- Telescoping guard rail of a platform's side extension: welded to the extension's end frame, it slides in a fixed rail and closes the gap when the extension is out.
- Datum: inner face of the end frame, where it is welded on.
- The fixed rail has a 27 mm square bore and its mouth at the datum when pushed in. It is 1,410 mm long, and an opposite rail enters from its other end.
- Travel 300 mm, locked every 100.
- An 8 mm spring pin enters from below, 95 mm inside the fixed rail's mouth. Its tip reaches 5 mm below the rail's axis.
- Load: 500 N horizontally, half-way along the open gap.
- Outdoors; must not jam with dirt.
- 240 a year.

It must run loose, so I take 20 x 20 x 2 tube in S355 in the 27 mm bore, with 3.5 mm all round. Even if the fixed rail gives no support, 500 N at 150 mm from the weld is 75 N m; on about 690 mm³ that is 109 MPa.

A length of 500 mm leaves 200 inside the fixed rail at full travel, and two opposite rails never meet in the 1,410 mm.

Four 9 mm holes in the underside, 95, 195, 295 and 395 mm from the weld, lock the travel at 0, 100, 200 and 300 mm. The pin's tip passes 3 mm beyond the inside of the 2 mm wall, so it bears on the full wall. All the rails get the holes, though only those over a pin use them: one piece to saw, drill and coat.

The model, in OpenSCAD:

```openscad
// Inner rail. x runs from its free end to the weld, the brief's datum, at x = 500; z points up.

$fn = 96;

eps = 0.01;
EDGE_BREAK = 0.3;  // brushed on to the tube's ends
RAILING = [30, 30, 1.5];
SIDE_X = 720;
SIDE_TRAVEL = 300;
LONG_RAIL_L = 2 * SIDE_X - RAILING[0];
INNER_RAIL = [20, 20, 2];  // it runs clear of the long rail's bore
INNER_RAIL_L = 500;
INDEX_X = 610;
INDEX_PITCH = 100;
INDEX_PIN = 8;

// A bar with its children, round about z, at the centres of the section's corner radii.
module box_section(section) {
    x = section[0] / 2 - 2 * section[2];
    y = section[1] / 2 - 2 * section[2];
    hull()
        for (i = [-1, 1], j = [-1, 1])
            translate([i * x, j * y, 0])
                children();
}

// The bore's deburred mouth, opening at z = 0.
module mouth(section) {
    wall = section[2];
    box_section(section)
        translate([0, 0, -eps])
            cylinder(r1 = wall + EDGE_BREAK + eps, r2 = wall, h = EDGE_BREAK + eps);
}

// A length of rectangular tube along z, its ends deburred inside and out.
module tube(section, length) {
    wall = section[2];
    r = 2 * wall;
    difference() {
        box_section(section) {
            cylinder(r = r - EDGE_BREAK, h = length);
            translate([0, 0, EDGE_BREAK])
                cylinder(r = r, h = length - 2 * EDGE_BREAK);
        }
        box_section(section)
            translate([0, 0, -eps])
                cylinder(r = wall, h = length + 2 * eps);
        mouth(section);
        translate([0, 0, length])
            mirror([0, 0, 1])
                mouth(section);
    }
}

module hole(at, d, depth) {
    translate(at - [0, 0, eps])
        cylinder(d = d, h = depth + 2 * eps);
}

difference() {
    rotate([90, 0, 90])
        tube(INNER_RAIL, INNER_RAIL_L);
    for (out = [0 : INDEX_PITCH : SIDE_TRAVEL])
        hole([INNER_RAIL_L - LONG_RAIL_L / 2 + INDEX_X - out, 0, -INNER_RAIL[1] / 2],
             INDEX_PIN + 1, INNER_RAIL[2]);
}
```
